Under each leg of a steel desk trestle goes a foot that protects hard floors. The leg is a square tube, 20 mm outside and 17 mm inside, with up to 0.3 mm of scatter in the fit; it leans 11 degrees from upright, and its end is cut level, 2 mm above the floor. The foot carries about 200 N, is dragged now and then when the desk is moved, and must stay in when the trestle is lifted. It is pushed in by hand after the leg has got its finish, with no glue, and the leg is empty for the first 90 mm. The yearly need is 8,000.

A foot that grips by squeeze and spares the floor wants an elastic, tough material, so this is TPU, injection moulded along its stem.

The sole is 2 mm thick and covers the slanted end of the tube, 20.4 x 20 mm. It bears 200 N under the tube's wall alone, on about 110 mm², so at about 1.8 MPa, which is light for TPU. It slants 11 degrees from square to the stem, so that it sits flat on the floor.

The stem is 16 mm long and, at 16.4 mm, goes freely into the 17 mm bore. Eight ribs, two on each side, do the gripping. They measure 17.6 mm over their crests, 0.6 mm more than the bore, which is twice the scatter. From 3 mm below the stem's end they slope away, and run into the stem after 1.7 mm, to start the push.

The stem is hollow, which keeps its walls near the thickness of the sole. Stem, hollow and the flanks of the ribs have 1 degree of draft.

The part in FreeCAD (millimetres):

```python
"""Glide. A slanted sole with a hollow stem, whose elastic ribs are squeezed in the 17 mm bore of the 20 x 20 x 1.5 tube."""

import FreeCAD as App
import Part
from FreeCAD import Vector
from math import cos, radians, tan

WALL = 1.5
CORNER_R = 2
SQUARE = 20  # the leg's tube, outside
LEAN = 11
SOLE_T = 2
STEM_W, STEM_H, STEM_R = 16.4, 16, 2
CORE_W, FLOOR_R = 12.2, 0.8  # the stem's hollow
RIB_W, RIB_Y, RIB_LEAD = 1.2, 4.5, 3
RIB_GRIP = 0.6  # over the leg's bore: twice what tube and moulding scatter
DRAFT = 1

ORIGIN = Vector(0, 0, 0)
Z = Vector(0, 0, 1)

# a level plane, as a leg sees it
mitre = App.Placement(ORIGIN, App.Rotation(Vector(0, 1, 0), LEAN))


def rounded_rect(length, width, radius, z=0):
    """A centred, level rectangle with round corners."""
    x, y = length / 2 - radius, width / 2 - radius
    arcs = [
        Part.makeCircle(radius, Vector(cx, cy, z), Z, start, start + 90)
        for cx, cy, start in ((x, y, 0), (-x, y, 90), (-x, -y, 180), (x, -y, 270))
    ]
    edges = []
    for arc, following in zip(arcs, arcs[1:] + arcs[:1]):
        edges += [arc, Part.makeLine(arc.Vertexes[-1].Point, following.Vertexes[0].Point)]
    return Part.Wire(edges)


def drafted(width, radius, growth):
    """A square block from the sole's depth to the stem's top, where each side has moved out by growth."""
    bottom = rounded_rect(width, width, radius, -SOLE_T)
    top = rounded_rect(width + 2 * growth, width + 2 * growth, radius + growth, STEM_H)
    return Part.makeLoft([bottom, top], True, True)


def polygon_face(points):
    return Part.Face(Part.makePolygon(points + points[:1]))


crest = (SQUARE + RIB_GRIP) / 2 - WALL
root = STEM_W / 2 - 1
height = STEM_H + SOLE_T
draft = height * tan(radians(DRAFT))

glide = drafted(STEM_W, STEM_R, -draft)

rib_tip = RIB_W / 2 - draft  # half the rib's width at the top
rib = polygon_face([
    Vector(root, -RIB_W / 2, -SOLE_T),
    Vector(crest, -RIB_W / 2, -SOLE_T),
    Vector(crest, -RIB_W / 2, STEM_H - RIB_LEAD),
    Vector(root, -RIB_W / 2, STEM_H),
]).extrude(Vector(0, RIB_W, 0))
rib = rib.common(polygon_face([
    Vector(root, -RIB_W / 2, -SOLE_T),
    Vector(root, RIB_W / 2, -SOLE_T),
    Vector(root, rib_tip, STEM_H),
    Vector(root, -rib_tip, STEM_H),
]).extrude(Vector(crest - root, 0, 0)))
for angle in (0, 90, 180, 270):
    for y in (-RIB_Y, RIB_Y):
        glide = glide.fuse(rib.translated(Vector(0, y, 0)).rotated(ORIGIN, Z, angle))

hollow = drafted(CORE_W, STEM_R / 2, draft)
below = Part.makeBox(2 * SQUARE, 2 * SQUARE, SQUARE, Vector(-SQUARE, -SQUARE, -SQUARE))
below.Placement = mitre
glide = glide.cut(hollow).cut(below)

outline = rounded_rect(SQUARE / cos(radians(LEAN)), SQUARE, CORNER_R)
outline.Placement = mitre
sole = Part.Face(outline).extrude(Vector(0, 0, -SOLE_T / cos(radians(LEAN))))
glide = glide.fuse(sole).removeSplitter()

# the edges round the hollow's floor
floor = App.BoundBox(-root, -root, -SOLE_T, root, root, SOLE_T)
result = glide.makeFillet(FLOOR_R, [e for e in glide.Edges if floor.isInside(e.CenterOfMass)])
Part.show(result)
```
